The sheet-aluminium cover of a floor-scrubbing robot stands on four corners of a steel frame. At each corner a bracket joins its side wall to a frame beam.

Datum: the screw's axis at the beam's flat top face; x outwards, in mm.

- The beam is 25 mm wide and ends at x = 12.
- The wall is upright, 2 mm thick, with its inner face at x = 25. The bracket is welded to it.
- An M6 screw comes up through the beam. Nobody can reach its upper end, so the thread must be held there.
- At the rear corners a flange of the cover lies 23 mm from the screw's axis, along the wall.
- People lean on the cover: 500 N downwards may reach one bracket through the wall.
- Indoor, wet; painted with the cover.
- 80 a year.

The wall hangs outside the end of the beam, so the bracket works as a short cantilever. From the beam's end to the middle of the wall is 14 mm, and 500 N give 7 N m. A foot 30 mm wide and 3 mm thick has 45 mm³ and sees 156 MPa, below the yield of about 190 MPa of the sheet, 5052-H32. In 2 mm sheet it would be 350 MPa. Softened by welding, the alloy yields at about 90 MPa, and a TIG weld softens it up to some 30 mm away. A weld run down to the bend would end 14 mm from the loaded section, measured along the sheet, and the foot would then give way under 500 N. So weld the leg only along its top edge and the top 15 mm of its sides, which leaves 38 mm; softening near the weld still needs testing.

The piece is an angle. Its foot runs from x = −12 to 25, and its upright leg, 45 mm high, lies flat against the wall for welding. It is aluminium like the wall, so the two can be welded and painted together. The 30 mm width stays 8 mm clear of the rear flange.

An 8.7 mm hole takes a pressed-in M6 clinch nut, so the screw is driven from below alone. Laser cutting and a single bend make the piece.

The part in FreeCAD (millimetres):

```python
"""Shell bracket. Stands on an end beam."""

import math

import FreeCAD as App
import Part
from FreeCAD import Vector

CLINCH_HOLE = {5: 6.4, 6: 8.7}
SHELL_X = 303
SHELL_SCREW_X = 278


def strip(start, reach, height, t, y):
    """The section of a bent strip from its outer sizes; the bend has an inner radius of t."""
    center = Vector(reach - 2 * t, y, 2 * t)
    middle = Vector(math.sqrt(0.5), 0, -math.sqrt(0.5))

    def bend(r):
        return Part.Arc(center + Vector(0, 0, -r), center + middle * r, center + Vector(r, 0, 0)).toShape()

    a = Vector(start, y, 0)
    b = center + Vector(0, 0, -2 * t)
    c = center + Vector(2 * t, 0, 0)
    d = Vector(reach, y, height)
    e = Vector(reach - t, y, height)
    f = center + Vector(t, 0, 0)
    g = center + Vector(0, 0, -t)
    h = Vector(start, y, t)
    return Part.Face(Part.Wire([
        Part.makeLine(a, b),
        bend(2 * t),
        Part.makeLine(c, d),
        Part.makeLine(d, e),
        Part.makeLine(e, f),
        bend(t),
        Part.makeLine(g, h),
        Part.makeLine(h, a),
    ]))


reach = SHELL_X - SHELL_SCREW_X
bracket = strip(-12, reach, 45, 3, -15).extrude(Vector(0, 30, 0))
bracket = bracket.cut(Part.makeCylinder(CLINCH_HOLE[6] / 2, 5, Vector(0, 0, -1)))

result = bracket
Part.show(result)
```
